The top of an air pressure regulator needs a housing for its setting gear, by which the unit can also hang. Sizes in mm, heights from the regulator body's top face.
- Body: M36x1.5 thread, 6.5 deep. A 34 wide ring, its top at -7.2, must be pressed onto the diaphragm; its middle, 29.4 wide, rises to -3.
- Bracket: 3 thick, 30.5 hole, M30x1.5 ring nut.
- Adjusting screw: thrust collar, flat to 14.2, top at +29; 10 journal above.
- Nut: hexagon 16 across flats, sliding between +27 and +14.5 without turning.
- Knob: lower edge at +13.6; twelve pointed teeth, 14 to 21 across, tips at +32.3. It lifts 2.5 to unlock. Its inner bead, 22.4 across, lies at +16.75 when down; hold it up or down.
- Spring thrust 519 N; 16 bar under a 27 diaphragm, 916 N.
- Relieved air must escape.
- 5 to 45 °C; 20,000 a year.

Besides carrying the spring's thrust, this housing must guide a nut, lock a knob and hold it in two positions. Moulded acetal does all of that in one piece: it slides well and is springy enough for snap fingers. The outside threads lie in two split slides.

The collar bears on a 3 mm roof with a 10.3 mm bore. The contact ring is 75 mm², so 519 N gives 6.9 MPa. Below the roof a hexagon, 16.3 mm across flats and widening downwards for draft, keeps the nut from turning.

Twelve teeth on the crown lock the knob every 30°. They are 2.3 mm high, so a lift of 2.5 mm frees them. Two fingers carry nubs 23.1 mm across, which the knob's bead pushes in by 0.35 mm a side. At 9 mm from the root and 1.8 mm thick, that strains them 1.5 x 1.8 x 0.35 / 9² = 1.2%. The slits round the fingers let relieved air out.

The M30 neck has 10 mm of full thread, enough for bracket and nut.

The part in build123d (millimetres):

```python
"""Bonnet. Its heights count from 23 mm below the regulator body's top face, which lies at TOP_Z."""

import math
from build123d import *

DRAFT = 0.6
RUNNING_PLAY = 0.3
WIDTH = 40
COLLAR_THREAD = (36, 1.5)
TOP_Z = 23
FLANGE_D = 39
FLANGE_Z = 25.5
PANEL_THREAD = (30, 1.5)
PANEL_FLATS = 27
SHOULDER_Z = 36.3
BONNET_Z, BONNET_WALL, NECK_D, ROOF_Z, CROWN_Z = 15.8, 3, 22, 52, 55
TEETH, TOOTH_H, TOOTH_T, TOOTH_POINT = 12, 2.3, 1.2, 0.6
FINGER_W, FINGER_T, FINGER_ROOT_Z, FINGER_END_Z, SLIT = 5, 1.5, 50, 39.7, 1.2
NUB_Z, NUB_D, NUB_W, NUB_CREST, NUB_FOOT = 41, 23.1, 2, 0.9, 2.2
HUB_D = 14
JOURNAL_D = 10
NUT_AF = 16
BOTTOM = (Align.CENTER, Align.CENTER, Align.MIN)
CUT = Mode.SUBTRACT


def lean(height, angle=DRAFT):
    """What draft takes off a diameter over that height."""
    return 2 * abs(height) * math.tan(math.radians(angle))


def turned(*outline, mode=Mode.ADD, at=Location()):
    """Revolves corners (diameter, z) or (diameter, z, radius) about the z axis of at."""
    with BuildSketch() as section:
        Polygon(*[(d / 2, z) for d, z, *_ in outline], align=None)
        for d, z, radius in (corner for corner in outline if len(corner) == 3):
            fillet(section.vertices().sort_by_distance((d / 2, z, 0))[0], radius)
    return revolve(at * (Plane.XZ * section.sketch), Axis.Z.located(at), mode=mode)


def lock_teeth(inside):
    """A crown of pointed teeth, which find the gaps of their mates."""
    half, flank = TOOTH_T / 2, TOOTH_H - TOOTH_POINT
    with BuildPart() as teeth:
        with BuildSketch(*[Plane(place * ALONG_FLOW) for place in PolarLocations(inside / 2, TEETH)]):
            Polygon((-half, 0), (half, 0), (half - 0.03, flank), (0.1, TOOTH_H), (-0.1, TOOTH_H), (0.03 - half, flank), align=None)
        extrude(amount=(NECK_D - 1 - inside) / 2)
    return teeth.part


def bonnet_pocket():
    """The nut's hexagon, and the room behind the fingers."""
    with BuildPart() as pocket:
        with BuildSketch(Plane.XY.offset(ROOF_Z)):
            RegularPolygon((NUT_AF + RUNNING_PLAY) / 2, 6, major_radius=False)
        extrude(amount=TOP_Z - ROOF_Z, taper=-DRAFT)
        with BuildSketch(Plane.XY.offset(FINGER_ROOT_Z)):
            Rectangle(FINGER_W + 2 * SLIT, NECK_D - 2 * FINGER_T - 0.6)
        extrude(amount=TOP_Z - FINGER_ROOT_Z, taper=-DRAFT)
    return pocket.part


ALONG_FLOW = Plane.YZ.location

big, panel = COLLAR_THREAD[0], PANEL_THREAD[0]
skirt, throat, ledge = big - 2 * BONNET_WALL, panel - 2 * BONNET_WALL, SHOULDER_Z - BONNET_WALL
with BuildPart() as bonnet:
    turned((skirt, BONNET_Z), (big - 2, BONNET_Z), (big, BONNET_Z + 1), (big, TOP_Z), (FLANGE_D, TOP_Z, 0.4), (FLANGE_D, FLANGE_Z, 0.5), (panel, FLANGE_Z, 0.5),
           (panel, SHOULDER_Z - 0.8), (panel - 1.6, SHOULDER_Z), (NECK_D, SHOULDER_Z, 0.6), (NECK_D, CROWN_Z), (JOURNAL_D + RUNNING_PLAY, CROWN_Z),
           (JOURNAL_D + RUNNING_PLAY, ledge), (throat - lean(ledge - TOP_Z), ledge, 1), (throat, TOP_Z, 1), (skirt - lean(TOP_Z - BONNET_Z), TOP_Z - 1.5, 1))
    with BuildSketch(Plane.XY.offset(FLANGE_Z)):
        with GridLocations(0, PANEL_FLATS + 4, 1, 2):
            Rectangle(panel, 4)
    extrude(amount=SHOULDER_Z - FLANGE_Z, mode=CUT)
    add(bonnet_pocket(), mode=CUT)
    # Two fingers hold the knob up or down; their slits vent the bonnet.
    with BuildSketch(Plane.XZ):
        with Locations((0, FINGER_END_Z - SLIT)):
            Rectangle(FINGER_W + 2 * SLIT, FINGER_ROOT_Z - FINGER_END_Z + SLIT, align=(Align.CENTER, Align.MIN))
        with Locations((0, FINGER_END_Z)):
            Rectangle(FINGER_W, CROWN_Z, align=(Align.CENTER, Align.MIN), mode=CUT)
    extrude(amount=NECK_D / 2, both=True, mode=CUT)
    with BuildPart():
        foot, crest = NUB_FOOT / 2, NUB_CREST / 2
        turned((NECK_D - 1, -foot), (NECK_D, -foot), (NUB_D, -crest), (NUB_D, crest), (NECK_D, foot), (NECK_D - 1, foot), at=Pos(0, 0, NUB_Z))
        Box(NUB_W, WIDTH, CROWN_Z, align=BOTTOM, mode=Mode.INTERSECT)
    add(Pos(0, 0, CROWN_Z) * Rot(0, 0, 180 / TEETH) * lock_teeth(HUB_D + 1))

result = bonnet.part
```
